An action camera sits in an open-fronted cradle on a drone's gimbal, and something must hold it in from the front, yet let the hirer take it out with one small key. The camera is 41 mm high and 21 mm deep, has a 0.7 mm chamfer round its front and weighs 75 g; landings reach 3 g. Seen from the front with its centre as datum, only the strip from x = -4.1 to +4 is free between indicator lamp and lens. The cradle has a lug above and one below, centred at x = 1, each with an M2 thread 25 mm from the centre and its face 16.5 mm behind the camera's front. The lugs end at 27.5 mm. Each craft has one, so 100 a year.

The free strip is 8.1 mm wide, so a single narrow clamp can cross the front without covering lens or lamp. I make it 5 mm wide, centred on the lugs, which leaves 0.5 mm to the lens.

It is a C of 6061-T6, with its side outline milled from plate. The front is 2 mm thick. At 3 g the camera pushes with 2.2 N, which over the 41 mm span gives 7 MPa. The legs over and under the camera are 1.5 mm thick and end in feet 1.8 mm thick, drilled for the M2 screws.

The feet stop 0.2 mm short of the lugs, so the screws draw the bar onto the camera before they bottom, and it can't rattle. Both screws face forward and take the same key. The outer front corners have a 2.5 mm radius. The corners where the legs meet the feet have a 1 mm radius, since a cutter can't leave them sharp when it mills the side outline; it ends 23.1 mm from the centre, where the 3.8 mm screw heads begin.

The part in CadQuery (millimetres):

```python
"""Camera bar. The camera's centre is at x = 11, y = 0, z = 0, and its front faces -y."""

import cadquery as cq

M2_CLEAR = 2.2
CAMERA = (59, 21, 41)
BAR_X, BAR_W, BAR_SCREW_Z, BAR_BOSS_Y, BAR_TOP = 12, 5, 25, 6, 27.5
BAR_SEAT_Y = BAR_BOSS_Y - 2
BAR_FOOT_Y = BAR_BOSS_Y - 0.2  # short of the lugs, so that the screws draw the bar onto the camera
SIDES = (1, -1)


def make_camera_bar():
    front, top = -CAMERA[1] / 2, CAMERA[2] / 2 + 0.1
    half = [(front - 2, top + 1.5), (BAR_SEAT_Y, top + 1.5), (BAR_SEAT_Y, BAR_TOP), (BAR_FOOT_Y, BAR_TOP), (BAR_FOOT_Y, top), (front, top)]
    seat_corners = cq.selectors.BoxSelector(
        (BAR_X - BAR_W, BAR_SEAT_Y - 0.5, 1 - BAR_TOP),
        (BAR_X + BAR_W, BAR_SEAT_Y + 0.5, BAR_TOP - 1),
    )
    bar = (
        cq.Workplane("YZ", origin=(BAR_X, 0, 0))
        .polyline([(y, -z) for y, z in half] + half[::-1])
        .close()
        .extrude(BAR_W / 2, both=True)
    )
    bar = bar.edges("|X").edges(seat_corners).fillet(1)  # for the cutter; ends where the screws' heads begin
    bar = bar.edges("|X").edges(">>Y[1]").fillet(1.1)
    bar = bar.edges("|X").edges("<Y").fillet(2.5)
    return (
        bar.copyWorkplane(cq.Workplane("ZX", origin=(BAR_X, BAR_FOOT_Y, 0)))
        .pushPoints([(s * BAR_SCREW_Z, 0) for s in SIDES])
        .hole(M2_CLEAR)
    )


result = make_camera_bar()
```
